A cable harness enters a robot's elbow through a cast hole in its side. Dust and spatter should stay out.
- The hole is about 44.5 mm across, in a 7 mm aluminium wall.
- The harness is a braided bundle, 22 mm thick. It is clamped just outside, with its centre 10 mm below the hole's centre, so it nearly touches the hole's lower edge.
- The harness has plugs on its ends and is already in place when this part is fitted.
- Harness and wall don't move against each other.
- Fitted by hand, and removable for repairs.
- Quantity: 1,500 a year.

A closed ring can't pass the plugs, so this is a horseshoe that is slipped over the harness from above and pushed into the hole.

Its outside is 45 mm across at the middle, about half a millimetre more than the hole. Below the middle the legs bulge further: they reach 23.7 mm from the hole's centre, 1.4 mm past its edge, so the wall bends them in toward the harness. The rubber's own squeeze holds the part. The slot is 25 mm wide and ends in a round 3 mm above the hole's centre, which puts it round the low-lying bundle. Below, the harness itself fills most of the opening, but a slit of a little over 1 mm stays open under its middle, and on each side this widens to a gap 3 to 4 mm across between its round underside, the leg's tip and the hole's edge.

As cut, that leaves about 1.5 mm on each side of the braid and 2 mm above it; in the hole, the bent legs close most of it at the sides, but not above. The slit above and the gaps below would let spatter and dust in, so butyl putty must be pressed in all round the braid once the grommet is in. It then stops spatter and most dust but isn't a watertight seal.

The sheet is 6 mm NBR, which sits inside the 7 mm wall and is stiff enough not to fold when pushed in. A steel-rule die cuts it in one stroke, and rounded tips on the legs help it start over the harness.

The model, in build123d:

```python
"""Inlet grommet. A horseshoe that closes the elbow's inlet round the harness"""

from collections import namedtuple
from build123d import *

def grid(us, vs):
    return [(u, v) for u in us for v in vs]


def flipped(points):
    """The same places, seen from behind."""
    return [(-p[0], *p[1:]) for p in points]


Clamp = namedtuple("Clamp", "bundle holes length")
CLAMP = Clamp(22, grid((-23, 23), (0,)), 62)
INLET_D = 44
GROMMET_T = 6


def profile(points):
    """A closed sketch through points (u, v), with a fillet where a third number is given."""
    face = Face(Wire.make_polygon([p[:2] for p in points]))
    for u, v, r in (p for p in points if len(p) > 2):
        face = face.fillet_2d(r, [face.vertices().sort_by_distance((u, v, 0))[0]])
    return face


r, gap = INLET_D / 2 + 0.5, CLAMP.bundle / 2 + 1.5
side = [(gap, 3, gap - 0.5), (gap, -19, 1.5), (r, -12.5, 15), (r, r, r - 0.5)]
with BuildPart() as grommet:
    extrude(profile(side + flipped(side)[::-1]), GROMMET_T, (0, 0, 1))

result = grommet.part
```
